At each end of an acid valve a plastic tube, 25.4 mm outside with a 1.6 mm wall, is flared over a nose and has to be clamped there by hand or strap wrench at about 3.4 N·m, 10,000 joints a year. Measured back from the nose's tip, the nose is 29.5 mm across for 13.5 mm, then a 1 7/16-12 UN male thread (36.51 mm × 2.117 mm) runs to 38.8 mm, and a fixed collar stands at 40 mm; the deck is 37 mm below the tube's axis. Liquid at 0.55 MPa, or 0.32 MPa at 82 °C, tries to push the tube off, and drips of acid may reach the part.

PFA stands any acid that drips on it, and injection moulding on an unscrewing core makes the thread without later work.

The tube passes through a 25.8 mm hole, and a shoulder inside, 3.8 mm from the closed end, presses the flare onto the nose. The flare is 29.5 + 3.2 = 32.7 mm across, so the bore round it is 33.8 mm. Liquid pushes the tube with about 0.55 × π × 14.75² = 376 N, which the shoulder spreads over the flare.

At 42 mm long, the nut ends about 3 mm short of the collar when tight. Its 27 mm of thread then engages about ten turns, which spreads the load in a plastic that creeps. Twelve ribs give a hand or strap wrench its grip. They run along the mould's pull and stop the nut from turning while the core unscrews. Over the ribs the radius is 23.3 mm, so 13.7 mm remains above the deck for fingers.

CAD program (FreeCAD, mm):

```python
"""Flare nut, along Z from its closed end; when tight, the nose's tip lies at about z = 5.4."""

import FreeCAD as App
import Part
from FreeCAD import Vector
from math import radians, sin, tan

DRAFT, CORE_DRAFT = 0.5, 0.7
THREAD_D = 36.51
NUT_R, NUT_L, NUT_END_R, TUBE_HOLE_R = 22, 42, 4.5, 12.9
NUT_RIBS, NUT_RIB_W, NUT_RIB_R, NUT_RIB_Z = 12, 4, 23.3, (6.5, 38)
NUT_THREAD_L, NUT_BORE_R, NUT_SHOULDER = 27, 16.9, 3.8


def lean(height):
    """How far the nut's outside leans over a height."""
    return height * tan(radians(CORE_DRAFT))


def profile(*points):
    """A closed section; a third number rounds that corner."""
    corners = [Vector(point[0], point[1], 0) for point in points]
    starts, ends, arcs = [], [], []
    for i, point in enumerate(points):
        corner = corners[i]
        if len(point) == 2:
            starts.append(corner)
            ends.append(corner)
            arcs.append(None)
            continue
        radius = point[2]
        back = (corners[i - 1] - corner).normalize()
        ahead = (corners[(i + 1) % len(corners)] - corner).normalize()
        half = back.getAngle(ahead) / 2
        start = corner + back * (radius / tan(half))
        end = corner + ahead * (radius / tan(half))
        middle = corner + (back + ahead).normalize() * (radius / sin(half) - radius)
        starts.append(start)
        ends.append(end)
        arcs.append(Part.Arc(start, middle, end).toShape())

    edges = []
    for i, arc in enumerate(arcs):
        if arc:
            edges.append(arc)
        edges.append(Part.LineSegment(ends[i], starts[(i + 1) % len(starts)]).toShape())
    return Part.Wire(edges)


low, high = NUT_RIB_Z
root = NUT_L - NUT_THREAD_L


def rib_section(z):
    """A rib's outline at a height, drafted inward below its top."""
    inset = (high - z) * tan(radians(DRAFT))
    inner, outer = NUT_RIB_R - 3 + inset, NUT_RIB_R - inset
    side, radius = NUT_RIB_W / 2 - inset, 0.8 - inset
    section = profile((inner, -side, radius), (outer, -side, radius),
                      (outer, side, radius), (inner, side, radius))
    return section.translated(Vector(0, 0, z))


rib = Part.makeLoft([rib_section(low), rib_section(high)], True, True)
ribs = [rib.rotated(Vector(0, 0, 0), Vector(0, 0, 1), i * 360 / NUT_RIBS) for i in range(NUT_RIBS)]

# Threaded 1 7/16-12 UN; the inner shoulder clamps the flared tube on the nose
section = Part.Face(profile(
    (TUBE_HOLE_R + 0.1, 0, 0.8), (NUT_R - lean(high), 0, NUT_END_R), (NUT_R, high), (NUT_R - 0.1, NUT_L, 1.2),
    (THREAD_D / 2 + 0.6, NUT_L), (THREAD_D / 2, NUT_L - 0.6), (THREAD_D / 2, root), (NUT_BORE_R + 0.2, root),
    (NUT_BORE_R, NUT_SHOULDER, 2), (TUBE_HOLE_R, NUT_SHOULDER, 0.5)))
section = section.rotated(Vector(0, 0, 0), Vector(1, 0, 0), 90)
body = section.revolve(Vector(0, 0, 0), Vector(0, 0, 1), 360)

nut = body.multiFuse(ribs).removeSplitter()

result = nut
Part.show(result)
```
